We need 1,600 a year of a plate that joins a drone's motor to a plastic mount on the end of its arm. The origin is the motor's axis, with x pointing outward along the arm. The motor has four M3 threads on a 25 mm circle, at 45° to the arm, and its leads leave toward the hub. The mount's face runs from x = -87 to 30 mm, 43 mm wide, with a round pad of 47 mm under the motor. A 34 mm opening in the pad, on the motor's axis, has room for the heads of the motor's screws under the plate. Six M3 bolts pass through at x = -82, -43 and 25.5 mm, 17.2 mm either side. A round sleeve of 29.6 mm, or 31.2 mm over its bands at x = -82 and -43 mm, its axis 8.5 mm below the plate, stands up through it from the inner end and slopes away between x = -34 and -22 mm. The motor pulls with 30 N, twists with 0.92 N·m and gets hot, in spray.

The motor should be screwed metal to metal, because plastic under its screws would creep when hot. A flat plate of 1.52 mm 6061-T6 does that. It is laser-cut, tumbled and anodised.

I follow the mount's outline so that the plate lies under all six bolts and spreads their load on the plastic. The sleeve is in the way, so the plate becomes a fork. At the plate's height the sleeve is 26.2 mm wide over its bands, and the slot is 26.8 mm. That leaves tines 8 mm wide, with at least 2 mm of metal beside each 3.4 mm bolt hole.

The slot narrows toward the motor and ends 8 mm wide, where the leads drop into the arm. Its corners are rounded by 2 mm. There is also a 14 mm hole on the motor's axis. The plate is symmetrical, so one piece serves the upper and the lower motor.

The model, in OpenSCAD:

```openscad
// Motor plate. The motor is screwed to it metal on metal. Forked round the sleeve,
// it lies under all six bolts and spreads their load on the nylon

$fn = 96;
eps = 0.01;

CLEAR_M3 = 3.4;
THICK_SHEET = 1.52;
ARMS = 8;
ARM_STEP = 360 / ARMS;
SEAT_START = 8;
TUBE_D = 25;
TUBE_LEN = 386;
ARM_LEN = 430;
TUBE_END = SEAT_START + TUBE_LEN - ARM_LEN;
MOUNT_HALF = 10;
MOUNT_PAD_D = 47;
MOUNT_W = 43;
MOUNT_X = [-87, 30];
MOUNT_CORNER_R = 4.5;
MOTOR_PLATE_T = THICK_SHEET;
MOUNT_FLANGE = MOUNT_HALF - MOTOR_PLATE_T;
MOUNT_BOLT_X = [-82, -43, 25.5];
MOUNT_BOLT_Y = 17.2;
MOUNT_BAND = [8, 0.8];
MOUNT_WALL = 2.3;
LEAD_SLOT_X = [-33, -16];
LEAD_SLOT_W = 8;
MOTOR_PLATE_HOLE_D = 14;
MOTOR_PCD = 25;
FORK_R = 2;

fork = sqrt(pow(TUBE_D / 2 + MOUNT_WALL + MOUNT_BAND[1], 2) - pow(MOUNT_FLANGE, 2)) + 0.3;

module mount_plan() {
    translate([(MOUNT_X[0] + MOUNT_X[1]) / 2, 0])
        offset(r = MOUNT_CORNER_R)
            square([MOUNT_X[1] - MOUNT_X[0] - 2 * MOUNT_CORNER_R,
                    MOUNT_W - 2 * MOUNT_CORNER_R], center = true);
}

// Gap between the prongs, open at the -x end
module throat() {
    start = MOUNT_X[0] - 2 * FORK_R - 1;
    offset(r = FORK_R) offset(delta = -FORK_R)
        polygon([
            [start, -fork],
            [TUBE_END + 4, -fork],
            [LEAD_SLOT_X[1], -LEAD_SLOT_W / 2],
            [LEAD_SLOT_X[1], LEAD_SLOT_W / 2],
            [TUBE_END + 4, fork],
            [start, fork]
        ]);

    // Rounded inner corners of the prong tips
    for (m = [0, 1]) mirror([0, m])
        translate([MOUNT_X[0], fork])
            difference() {
                translate([-1, -1]) square(FORK_R + 1);
                translate([FORK_R, FORK_R]) circle(FORK_R);
            }
}

module screw_holes() {
    for (x = MOUNT_BOLT_X, y = [-MOUNT_BOLT_Y, MOUNT_BOLT_Y])
        translate([x, y]) circle(d = CLEAR_M3);
    for (k = [1 : 2 : ARMS - 1])
        rotate(ARM_STEP * k) translate([MOTOR_PCD / 2, 0]) circle(d = CLEAR_M3);
}

module plate() {
    linear_extrude(height = MOTOR_PLATE_T)
        difference() {
            union() {
                mount_plan();
                circle(d = MOUNT_PAD_D, $fn = 192);
            }
            throat();
            circle(d = MOTOR_PLATE_HOLE_D);
            screw_holes();
        }
}

plate();
```
